Each of the two liquids in a resin dispensing head is shut off by a 4.97 mm needle with a 60 degree cone and a 2 mm tip, which lifts 4 mm and is pushed shut with 158 N; this part holds its seat and takes resin or amine hardener at up to 60 bar and 80 °C, 240 a year. Its underside, the datum, lies on a block with a 5 mm feed bore and a 9 mm O-ring recess on the needle's axis, and a G1/4 elbow feeds it from one side. On top stands a 35 mm square air cylinder, held by M4 screws that come up from the block at ±13 mm in x and y; a 12 x 5 mm rod seal and the lower half of a 10 mm long, 11.97 mm guide bush must sit in this part, and whatever passes the seal has to show outside.

Amine hardener rules out bare aluminium at a seat, and the many bores ask for easy cutting, so this is 303 stainless, milled from bar and passivated. It is 35 mm square like the cylinder, and 38 mm high.

A 4 mm bore rises from the underside to a 60 degree seat with a 4.6 mm mouth, 8 mm up. The needle is lapped into it. A spring force of 158 N on that 4 mm² ring gives about 39 MPa, easy on the steel. Liquid at 60 bar lifts the needle with up to 41 N, which leaves about 29 MPa, enough to seal.

Above the seat a 10 mm chamber leaves 2.5 mm round the needle. The G1/4 port enters it 19 mm up, which leaves over 2 mm of metal under the seal's seat. That seat is 12 mm wide and 10.1 mm deep, for the seal and half the bush. A 4 x 0.5 mm slot across the top face lets leakage out where it is seen. Four 4.5 mm holes pass the screws.

The seal goes in lips first, and a sharp mouth with the slot cut across it would nick it. So the mouth has a 20 degree lead-in, 1.5 mm deep and 13.1 mm wide at the top. A slot as deep as that would cut right through the lead-in, and leave an edge where the seal is squeezed most. At 0.5 mm the slot ends where the lead-in is still 12.7 mm wide, and the last 1 mm is unbroken. The slot's edges are rounded by hand where they meet it.

The bush also needs a stop above it, which this part can't give, because the bush goes in from the top. At 60 bar the seal pushes it up with about 560 N, and above it lies only the air cylinder's own 12 mm PTFE seal, whose lips that would crush. The cylinder's designer is therefore asked to narrow its seat to 9 mm from 5.1 mm above the joint, so that its step holds the bush, and to fit a 9 mm seal beyond. The narrow part is to be 5.2 mm deep, so that a 5 mm long seal lies clear of the bush. That seal too goes in lips first, so the narrow part needs a 20 degree lead-in, 1.3 mm deep and 9.9 mm wide at its mouth; the bush's 11 mm end face still bears on the step round it. Until the cylinder has that step, the valve must not be put under pressure.

The part in CadQuery (millimetres):

```python
"""Valve body."""

from math import radians, tan
import cadquery as cq

G14 = 13.16  # ISO 228 pipe thread G1/4
PITCH = {G14: 1.337}
CLEAR = {4: 4.5}
VALVE_SIDE = 35
VALVE_R = 3
BODY_H = 38
VALVE_SCREWS = [(x, y) for x in (-13, 13) for y in (-13, 13)]
VALVE_ROOM, SEAT_D, SEAT_Z, INLET_Z, ROD_SEAL = 10, 4, 8, 19, (12, 5)
SEAT_MOUTH = 4.6
SEAT_ANGLE = 60
SEAT_SLOPE = 2 * tan(radians(SEAT_ANGLE / 2))
SEAT_CONE = (SEAT_MOUTH - SEAT_D) / SEAT_SLOPE
NEEDLE_GUIDE_IN = [(5, 10)]
GUIDE_SEAT = (ROD_SEAL[0], ROD_SEAL[1] + NEEDLE_GUIDE_IN[0][1] / 2 + 0.1)
SEAL_LEAD = (13.1, 1.5)  # width at the mouth and depth: 20 degrees, for the seal's lips
WEEP_SLOT = (4, 0.5)  # ends well above the lead-in's narrow end; its edges there are rounded by hand
INLET_THREAD, INLET_DEPTH = 11, 15


def core_of(d):
    return round(d - PITCH[d], 1)


# The stepped bore along the axis, from the seat up to the seal's lead-in
valve_bore = (
    cq.Workplane("XZ")
    .polyline(
        [
            (0, 0),
            (SEAT_D / 2, 0),
            (SEAT_D / 2, SEAT_Z - SEAT_CONE),
            (SEAT_MOUTH / 2, SEAT_Z),
            (VALVE_ROOM / 2, SEAT_Z),
            (VALVE_ROOM / 2, BODY_H - GUIDE_SEAT[1]),
            (GUIDE_SEAT[0] / 2, BODY_H - GUIDE_SEAT[1]),
            (GUIDE_SEAT[0] / 2, BODY_H - SEAL_LEAD[1]),
            (SEAL_LEAD[0] / 2, BODY_H),
            (0, BODY_H),
        ]
    )
    .close()
    .revolve(360, (0, 0), (0, 1))
)

top = cq.Workplane("XY", origin=(0, 0, BODY_H))
inlet = cq.Workplane("YZ", origin=(VALVE_SIDE / 2, 0, INLET_Z))

result = (
    cq.Workplane("XY")
    .box(VALVE_SIDE, VALVE_SIDE, BODY_H, centered=(True, True, False))
    .edges("|Z")
    .fillet(VALVE_R)
    .cut(valve_bore)
    .cut(top.rect(WEEP_SLOT[0], VALVE_SIDE).extrude(-WEEP_SLOT[1]))
    .cut(inlet.circle(G14 / 2).extrude(-INLET_THREAD))
    .cut(inlet.circle(core_of(G14) / 2).extrude(-INLET_DEPTH))
    .cut(top.pushPoints(VALVE_SCREWS).circle(CLEAR[4] / 2).extrude(-BODY_H))
)
```
